We need 300,000 tyres a year for a low-priced stair trolley that has six small wheels. They must be quiet on stone steps and leave no marks on indoor floors.

The plastic hub has a bed of 79 mm diameter and 20 mm width, between two flanges of 84 mm diameter. Over the flanges the rim is 25 mm wide. The wheel turns between two arms that are 31 mm apart. Its outside diameter must be 114 mm, because the trolley's front stand is set to that height.

Rolling with a full load, a tyre carries about 100 N. On stairs one tyre may briefly take 415 N, and it is pushed sideways when the trolley is turned on the spot. The tyre has to stay on without glue.

Quiet, clean and cheap points to dense EVA foam, moulded as a ring. It is light, and soft enough to stretch over the hub's flange in assembly.

To hold without glue it is made 2 mm smaller in diameter than the hub everywhere: 82 mm where it lies on the flanges and 77 mm where it fills the bed. The 20 mm wide tongue between the flanges keeps it from walking off when the trolley is turned on the spot.

The foam is 16 mm thick over the flanges, which gives it depth to soften a step's edge. At 28 mm wide it leaves 1.5 mm to each arm. Shoulders of 8 mm radius round off the tread. Three shallow grooves, 0.6 mm deep and 4 mm apart, run round the middle, and two mould jaws form them together with the tread.

CAD program (FreeCAD, mm):

```python
"""Tyre."""

import FreeCAD as App
import Part
from FreeCAD import Vector

WHEEL_D, TYRE_W, TYRE_SHOULDER = 114, 28, 8
GROOVES, GROOVE_PITCH, GROOVE_R, GROOVE_DEPTH = 3, 4, 1, 0.6
RIM_D, RIM_W = 84, 25
BED_W = 20
FLANGE_H = 2.5
TYRE_TIGHT = 2

seat = (RIM_D - TYRE_TIGHT) / 2


def ring(outer_r, inner_r, width):
    base = Vector(0, 0, -width / 2)
    return Part.makeCylinder(outer_r, width, base).cut(Part.makeCylinder(inner_r, width, base))


def rims(shape, radius):
    return [
        e
        for e in shape.Edges
        if isinstance(e.Curve, Part.Circle) and abs(e.Curve.Radius - radius) < 1e-6
    ]


bed = ring(seat + FLANGE_H, seat - FLANGE_H, BED_W)

grooves = [
    Part.makeTorus(
        WHEEL_D / 2 + GROOVE_R - GROOVE_DEPTH,
        GROOVE_R,
        Vector(0, 0, (i - (GROOVES - 1) / 2) * GROOVE_PITCH),
    )
    for i in range(GROOVES)
]

tyre = ring(WHEEL_D / 2, seat, TYRE_W)
tyre = tyre.makeFillet((TYRE_W - RIM_W) / 2, rims(tyre, seat))
tyre = tyre.makeFillet(TYRE_SHOULDER, rims(tyre, WHEEL_D / 2))
tyre = tyre.fuse(bed).removeSplitter().cut(grooves)

result = tyre
Part.show(result)
```
